Design the distance piece round each of the four screws that hold a drone motor to its arm. The arm is a 22 mm square tube, gripped between a plate above and a plate below.

- M4 screws on a 30 mm circle about the motor axis. Two pass through the tube on its centre line; two pass outside, 15 mm from the centre line, with the tube's flank at 11 mm.
- Inside the tube, motor leads run as near as 4.5 mm to the centre line.
- The plates must bear on the tube first. Its height may come out 0.15 mm low.
- Each screw can pull 1.5 kN. It must neither crush the tube nor bend the plates noticeably.
- One part for all positions; 8,000 a year; outdoors.

A plain bush serves all four screws. Beside the tube the radius must stay under 4 mm, and inside it under 4.5 mm for the leads. I make it 7 mm in diameter, which clears the flank by 0.5 mm and the leads by 1 mm. The 4.5 mm bore passes an M4 screw freely.

Length is what matters. At 21.8 mm it is shorter than even a low tube, so tightening first squeezes the tube between the plates. A low tube leaves only 0.05 mm to spare, so the drawing must hold the length to 21.75 to 21.8 mm, measured after anodising. After at most 0.25 mm the post takes the rest and the tube cannot be crushed.

Both rims and both bore mouths are broken by 0.3 mm, which helps the post into the tube and the screw into the post. The end faces keep about 11.7 mm², so 1.5 kN gives 128 MPa, within the yield of 6061-T6. At 8,000 a year it is bar work on an automatic lathe, then tumbled and anodised.

The part in FreeCAD (millimetres):

```python
"""Motor post."""

import FreeCAD as App
import Part
from FreeCAD import Vector

M4_CLEAR = 4.5
TUBE = 22
POST_D = 7
POST_L = TUBE - 0.2  # shorter than the lowest tube, so that the motor screws squeeze the tube between the plates
EDGE_BREAK = 0.3


def turned(profile):
    """A solid of revolution about z from corners (radius, z)."""
    points = [Vector(r, 0, z) for r, z in profile]
    face = Part.Face(Part.makePolygon(points + points[:1]))
    return face.revolve(Vector(0, 0, 0), Vector(0, 0, 1), 360)


def bush_profile(d, bore, length, edge=EDGE_BREAK, lead_in=0):
    outside = [(d / 2 - edge, 0), (d / 2, edge), (d / 2, length - edge), (d / 2 - edge, length)]
    mouths = [(bore / 2 + lead_in, length), (bore / 2, length - lead_in), (bore / 2, lead_in), (bore / 2 + lead_in, 0)]
    return outside + (mouths if lead_in else mouths[1:3])


post = turned(bush_profile(POST_D, M4_CLEAR, POST_L, lead_in=EDGE_BREAK))

result = post
Part.show(result)
```
